- Gives the force that flattens an arched blade holder, in five steps set by a cam dial.
- The dial presses down on the spring's middle. From the first setting, the others press it 1.9, 3.6, 5.4 and 7.3 mm further; turning the dial past the fifth to its stop presses it 9.5 mm.
- A rod with a 3.5 mm thread passes through the middle.
- The ends rest on nuts round two upright pins, 3.5 mm in diameter, 78 mm either side of the middle. The spring must go on from above and stay located.
- Wanted: about 14 N in all at the first setting, about 40 N at the fifth.
- The spring also holds the dial in its setting, so it must be loaded at the first one.
- Splashed, washed, stored damp. 2,000 a year.

From 14 N to 40 N over 7.3 mm asks for about 3.6 N/mm on a span of 156 mm. A strip of 10.5 × 1.2 mm gives 48EI/L³ = 3.7 N/mm.

The first 14 N needs 3.8 mm of preload. The arms are bent down 30 mm from the middle, 4.5° further than they sit. The shape shown is the one pressed by the first setting, with 0.5° left.

The weakest section is at the 3.7 mm middle hole, where 6.8 mm of width remains. At 9.5 mm of extra travel the load is at most 49 N, and 49 × 156 / 4 / 1.63 = 1,170 MPa. That calls for stainless 301 in spring temper, 1,400 MPa. It is laser cut, and its edges are deburred because cracks would start there.

The ends are open forks, 3.7 mm wide, so the arms can slide on the pins as they bend. The length is 172 mm.

The part in FreeCAD (millimetres):

```python
"""Leaf spring. The dial presses its middle; its ends press the pins, which flatten the blade's crown."""

from math import radians, tan

import FreeCAD as App
import Part
from FreeCAD import Vector

PIN_Y = 78
LEAF_L = 172
LEAF_W = 10.5
LEAF_T = 1.2
LEAF_HOLE = 3.7
LEAF_KINK_Y = 30
LEAF_KINK = 0.5


def leaf_plan():
    blank = Part.makeBox(LEAF_W, LEAF_L, LEAF_W, Vector(-LEAF_W / 2, -LEAF_L / 2, -LEAF_W / 2))
    blank = blank.makeFillet(0.8, [e for e in blank.Edges if e.BoundBox.ZLength > LEAF_W / 2])
    hole = Part.makeCylinder(LEAF_HOLE / 2, 2 * LEAF_W, Vector(0, 0, -LEAF_W))

    r = LEAF_HOLE / 2
    y = PIN_Y - 1
    z = -LEAF_W
    arc = Part.Arc(Vector(-r, y, z), Vector(0, y - r, z), Vector(r, y, z)).toShape()
    sides = Part.makePolygon(
        [Vector(r, y, z), Vector(r, LEAF_L, z), Vector(-r, LEAF_L, z), Vector(-r, y, z)]
    )
    slot = Part.Face(Part.Wire([arc] + sides.Edges)).extrude(Vector(0, 0, 2 * LEAF_W))
    slots = [slot, slot.rotated(Vector(0, 0, 0), Vector(0, 0, 1), 180)]
    return blank.cut([hole] + slots)


drop = (LEAF_L - LEAF_KINK_Y) * tan(radians(LEAF_KINK))
under = [(-LEAF_L, -drop), (-LEAF_KINK_Y, 0), (LEAF_KINK_Y, 0), (LEAF_L, -drop)]

outline = under + [(y, z + LEAF_T) for y, z in under[::-1]]
profile = Part.makePolygon([Vector(-LEAF_W, y, z) for y, z in outline + outline[:1]])
blade = Part.Face(profile).extrude(Vector(2 * LEAF_W, 0, 0))

result = blade.common(leaf_plan())
Part.show(result)
```
